An outdoor 100 A, 208 V socket needs an insert, 10,000 a year, that stops the plug, guides its pins and holds their sleeves against a 400 N pull. Behind its face (mm; angles anticlockwise from 3 o'clock), the plug's shroud allows 68.5 to 71 across down to 72; the barrel's 71.6 bore ends at a seat at 85 with a 3.1 notch at 60°, inside an 88 opening; the rear carrier joins at 88, with 3 mm hexagonal holes at 72° and 288° and screws at 0°, 144° and 216° on radius 40. Evenly anticlockwise on a 42.5 circle stand earth at 180° (12 pin, tip at 13), neutral (10, 34) and three phases (10, 37), their 22 shoulders at 91, round a pilot (6, 21) with its 12 shoulder at 88; sleeves are 15.2 across (earth 17.6, pilot 8.2), and no test finger may reach neutral or phases.

The insert has to insulate live sleeves, keep fingers off them and still let them find their pins. At 10,000 a year I mould it, in flame-retardant PA6-GF30 V0. The shell has a 3 mm face and 2.2 mm walls. Draft widens it to 70.9 mm at 72 mm deep, inside the shroud's limit.

Neutral and phase pins enter a 21 mm recess that narrows to an 11.5 mm hole. I estimate the test finger ends 3.5 mm short of the neutral, to be tested.

Each chamber leaves 0.6 mm or more round its sleeve, so the tip can float. Three rib ends stop each power sleeve's shoulder. Earth's wider chamber leaves them only 3.3 mm² in all: a fifth of the pull, 80 N / 3.3 mm², is 24 MPa.

An 87.2 mm collar passes the pull to the seat. Its 2.5 mm key puts earth at 9 o'clock. Two 3.1 mm dowels press into the rear carrier.

CAD program (build123d, mm):

```python
"""Front carrier. Levels (_Z) run along the axis, negative toward the rear, from the barrel's mouth, 4 mm in front of the insert's face."""

from math import radians, tan
from build123d import *

DRAFT = 0.55
INSERT_R = 34.75
POLE_R = 21.25
EARTH_AT = 180
FACE_Z, ENTRY_R, ENTRY_DEPTH, COUNTERSINK = -4, 10.5, 11, 3
PHASE_FUNNEL_R, PHASE_HOLE_R, EARTH_FUNNEL_R, EARTH_HOLE_R, PILOT_FUNNEL_R, PILOT_HOLE_R = 8, 5.75, 9.5, 7, 6.5, 3.6
POLES = [EARTH_AT + 72 * k for k in range(5)]  # earth, neutral, L3, L2, L1
SEAT_Z = -89
CARRIER_SCREW_R = 40
CARRIER_SCREWS_AT = (0, 144, 216)
KEY_AT, KEY_WIDTH, KEY_HEIGHT, DOWEL_D, DOWELS_AT = 60, 2.5, 5, 3, (72, 288)
SCREW_CLEAR = 3.9
PLATE_R, PLATE_THICK, CARRIER_WALL, RIB_THICK, GUIDES_AT, SLEEVE_PLAY = 43.6, 3, 2.2, 1.4, (0, 126, 234), 0.6
WELL_R = 11.15
JOINT_Z = SEAT_Z - PLATE_THICK
SHOULDER_Z = JOINT_Z - PLATE_THICK
EARTH_TIP_Z = -17
PHASE_TIP_Z = -41  # 6.5 beyond the reach of the IEC 61032 test finger
NEUTRAL_TIP_Z = -38  # to IEC 60309-2, the neutral makes before the phases and breaks after them
PILOT_TIP_Z, TIP_GAP = -25, 0.5  # earth makes first, and the plug's short pilot pin last
EARTH_BAND, PHASE_BAND, PILOT_BAND = (16, 0.8, 10, 18), (14, 0.6, 12, 25), (7.6, 0.3, 7, 20)
PILOT_D = 12
PIN_GRIP = 0.1
DOWN = (Align.CENTER, Align.CENTER, Align.MAX)
POLE_PLACES = [Rot(Z=angle) * Pos(POLE_R, 0) for angle in POLES]
CARRIER_SCREWS = [Rot(Z=angle) * Pos(CARRIER_SCREW_R, 0) for angle in CARRIER_SCREWS_AT]
DOWELS = [Rot(Z=angle) * Pos(CARRIER_SCREW_R, 0, JOINT_Z) for angle in DOWELS_AT]
KEY = Rot(Z=KEY_AT) * Pos(INSERT_R + 2, 0, SEAT_Z)


def lean(length, angle=DRAFT):
    return abs(length) * tan(radians(angle))


def level(z):
    return Plane.XY.offset(z)


def profile(*points):
    """A half section of (radius, level) corners."""
    return Face(Wire.make_polygon([(r, 0, z) for r, z in points]))


def turned(*points, start=0, arc=360):
    with BuildPart() as body:
        revolve(profile(*points), Axis.Z, arc)
    return body.part.rotate(Axis.Z, start)


def entry(mouth, tip_z):
    """A pin's way from the face to its sleeve."""
    (r, z), end = mouth[-1], tip_z + TIP_GAP
    return turned((0, FACE_Z), *mouth, (r - lean(end - z), end), (0, end))


def entries():
    floor = FACE_Z - ENTRY_DEPTH
    with BuildPart() as ways:
        for places, tip_z in (POLE_PLACES[1:2], NEUTRAL_TIP_Z), (POLE_PLACES[2:], PHASE_TIP_Z):
            with Locations(places):
                add(entry([(ENTRY_R, FACE_Z), (ENTRY_R - 0.2, floor), (PHASE_FUNNEL_R, floor), (PHASE_HOLE_R, floor - 1.5)], tip_z))
        with Locations(POLE_PLACES[0]):
            add(entry([(EARTH_FUNNEL_R, FACE_Z), (EARTH_HOLE_R, FACE_Z - COUNTERSINK)], EARTH_TIP_Z))
        add(entry([(PILOT_FUNNEL_R, FACE_Z), (PILOT_HOLE_R, FACE_Z - COUNTERSINK)], PILOT_TIP_Z))
    return ways.part


def chamber(band, tip_z):
    """The room in which a sleeve floats with its spring band"""
    seat_d, thick, *_ = band
    r, top = seat_d / 2 + thick + SLEEVE_PLAY, tip_z + TIP_GAP
    return turned((0, top), (r, top), (r + lean(SHOULDER_Z - top), SHOULDER_Z), (0, SHOULDER_Z))


under, cup_end, cup_r = FACE_Z - PLATE_THICK, FACE_Z - ENTRY_DEPTH - CARRIER_WALL, ENTRY_R + CARRIER_WALL
root_r, hub_r = INSERT_R + lean(SEAT_Z - FACE_Z), PILOT_D / 2 + 0.5
guides = [place * Rot(Z=angle) for place in POLE_PLACES for angle in GUIDES_AT]
with BuildPart() as carrier:
    add(turned((0, FACE_Z), (INSERT_R, FACE_Z), (root_r, SEAT_Z), (PLATE_R, SEAT_Z), (PLATE_R, JOINT_Z),
               (root_r - CARRIER_WALL, JOINT_Z), (INSERT_R - CARRIER_WALL, under), (0, under)))
    fillet(carrier.edges().filter_by(GeomType.CIRCLE).sort_by(Axis.Z)[-1], 2)
    add(turned((0, under), (hub_r + lean(JOINT_Z - under), under), (hub_r, JOINT_Z), (0, JOINT_Z)))
    with BuildSketch(level(JOINT_Z)), PolarLocations((INSERT_R + hub_r) / 2 - 1, 5):  # barriers between the poles
        Rectangle(INSERT_R - hub_r, RIB_THICK)
    extrude(amount=under - JOINT_Z, taper=-DRAFT)
    with BuildSketch(level(JOINT_Z)), Locations(guides), Locations((9.5, 0)):  # three ribs centre each sleeve
        Rectangle(5.6, RIB_THICK)
    extrude(amount=under - JOINT_Z, taper=-DRAFT)
    with Locations(guides), Locations((WELL_R - 1.5, 0, JOINT_Z)):  # their ends stop its shoulder
        Box(2.6, RIB_THICK, JOINT_Z - SHOULDER_Z, align=DOWN)
    with Locations(POLE_PLACES[1:]):
        add(turned((0, under), (cup_r + 0.2, under), (cup_r, cup_end), (0, cup_end)))
    for places, hole_r, band, tip_z in [(POLE_PLACES[:1], EARTH_HOLE_R, EARTH_BAND, EARTH_TIP_Z),
                                        (POLE_PLACES[1:2], PHASE_HOLE_R, PHASE_BAND, NEUTRAL_TIP_Z),
                                        (POLE_PLACES[2:], PHASE_HOLE_R, PHASE_BAND, PHASE_TIP_Z)]:
        r, end = hole_r + CARRIER_WALL, tip_z + TIP_GAP
        with Locations(places):  # a throat before each sleeve confines the arc, and keeps fingers off the neutral and phases
            add(turned((0, under), (r, under), (r - lean(end - under), end), (0, end)))
            add(chamber(band, tip_z), mode=Mode.SUBTRACT)
    add(entries(), mode=Mode.SUBTRACT)
    add(chamber(PILOT_BAND, PILOT_TIP_Z), mode=Mode.SUBTRACT)
    with Locations((0, 0, SEAT_Z)), Locations(CARRIER_SCREWS):
        Hole(SCREW_CLEAR / 2, PLATE_THICK)
    with BuildSketch(KEY):  # it finds the barrel's notch, with earth at 9 o'clock
        Rectangle(5, KEY_WIDTH)
    extrude(amount=KEY_HEIGHT, taper=1)
    with Locations(DOWELS):  # pressed into the rear carrier
        Cylinder((DOWEL_D + PIN_GRIP) / 2, PLATE_THICK + 1, align=DOWN)
    chamfer(carrier.edges().group_by(Axis.Z)[0], 0.6)

result = carrier.part
```
